Requirements for the left wall of a drawer box in a nursery chest. Measure back from the drawer front's rear face, and up or down from the slide's centreline.

- Drawer front: cam bolts at 32 mm up and 32 mm down, for 15 mm cams 34 mm back; an 8 mm dowel on the centreline, standing out 20 mm; all 8 mm from the wall's inner face.
- Slide: on the outer face, 35 mm high, with 4 x 15 screws 36, 226 and 416 mm back.
- Floor: 6 mm thick, centred 60 mm down, slid in from the rear and held 5.5 mm deep.
- Drawer back: 16 mm thick, its front face 431 mm back, butting against the inner face.
- Room: the chest's back panel is 462 mm back; the drawer front reaches 95 mm down and 122 mm up.
- Load: 78 N from a full drawer, 212 N if a child hangs on it.
- Hands reach in daily.
- 6,000 a year.

The wall is 16 mm MDF, 455 x 150 mm, which stops 7 mm short of the chest's back panel. It is routed, bored and lacquered, with 1 mm rounding on both faces for the hands.

The slide runs along the middle of its height. Cams open to the inner face, 34 mm from the front end, where a screwdriver reaches them with the drawer in the chest. Three slide pilots enter from outside, 13 mm deep, and leave 3 mm.

The floor's groove is 6.8 mm wide and 6 mm deep and runs out at both ends, so the floor can slide in from the rear. It leaves 10 mm of board behind it and over 11 mm below.

Two countersunk 4 x 50 screws, 439 mm back, hold the drawer back, with 34 mm of each in its end. They sit 32 mm above and below the centreline, where their heads clear the 35 mm slide.

The part in CadQuery (millimetres):

```python
"""Left drawer side. x = 0 is the middle of its length, 227.5 mm behind the drawer front's rear face; y = 0 is the slide's centreline."""

import cadquery as cq

BOARD, THICK = 16, 22  # the drawer's boards; the chest's front frame, behind which the slide starts
EDGE_R = 1  # on the faces that a hand meets
GROOVE_DEPTH = 6
GROOVE_PLAY = 0.8
FRONT_SETBACK = 5
BOX_L, BOX_H, BOX_TAIL = 455, 150, 8
FLOOR_T, FLOOR_LIFT = 6, 12
CAM_HOLE = 15.2
CAM_DEPTH = 12.5
CAM_SETBACK = 34
BOLT_WAY = 8
DOWEL_D = 8
DOWEL_L = 30
DOWEL_IN_FACE = 10
EDGE_ROOM = 0.5
LONG = (4, 50)
SHORT = (4, 15)
PILOT = 0.7
SCREW_PLAY = 0.5
TIP_ROOM = 1
GRID = 32
SLIDE_T = 1.2
SLIDE_HOLE = 4.5
DRAWER_RAIL_HOLES = (35, 225, 415)
BOX_FRONT = FRONT_SETBACK + BOARD
FLOOR_Y = -BOX_H / 2 + FLOOR_LIFT + FLOOR_T / 2
HEAD_PROUD = SHORT[0] - SLIDE_HOLE / 2  # a countersunk head in a plain hole

# x runs from the front of the drawer to its rear, y up; z = 0 is the inner face
INNER = cq.Workplane("XY")
OUTER = cq.Workplane(cq.Plane((0, 0, -BOARD), (1, 0, 0), (0, 0, -1)))
FRONT = cq.Workplane(cq.Plane((-BOX_L / 2, 0, -BOARD / 2), (0, 1, 0), (-1, 0, 0)))

# the board, with the edges of both faces eased
side = (
    cq.Workplane("XY", origin=(0, 0, -BOARD))
    .box(BOX_L, BOX_H, BOARD, centered=(True, True, False))
    .edges("|X or |Y")
    .fillet(EDGE_R)
)

# groove for the drawer floor
panel = FLOOR_T + GROOVE_PLAY
groove = (
    cq.Workplane("XY", origin=(0, FLOOR_Y, 0))
    .slot2D(BOX_L + panel, panel)
    .extrude(-GROOVE_DEPTH)
)
side = side.cut(groove)

# dowel, bolts and cams of the front joint
side = (
    side.copyWorkplane(FRONT)
    .pushPoints([(0, 0)])
    .hole(DOWEL_D, DOWEL_L - DOWEL_IN_FACE + EDGE_ROOM)
    .copyWorkplane(FRONT)
    .pushPoints([(-GRID, 0), (GRID, 0)])
    .hole(BOLT_WAY, CAM_SETBACK)
    .copyWorkplane(INNER)
    .pushPoints([(-BOX_L / 2 + CAM_SETBACK, y) for y in (-GRID, GRID)])
    .hole(CAM_HOLE, CAM_DEPTH)
)

# pilots for the slide's screws, whose heads stand off the outer face
rail_start = THICK - BOX_FRONT - BOX_L / 2
side = (
    side.copyWorkplane(OUTER)
    .pushPoints([(rail_start + x, 0) for x in DRAWER_RAIL_HOLES])
    .hole(PILOT * SHORT[0], SHORT[1] + TIP_ROOM - SLIDE_T - HEAD_PROUD)
)

# countersunk screws into the drawer's back
screw_x = BOX_L / 2 - BOX_TAIL - BOARD / 2
side = (
    side.copyWorkplane(OUTER)
    .pushPoints([(screw_x, y) for y in (-GRID, GRID)])
    .cskHole(LONG[0] + SCREW_PLAY, 2 * LONG[0], 90)
)

result = side
```
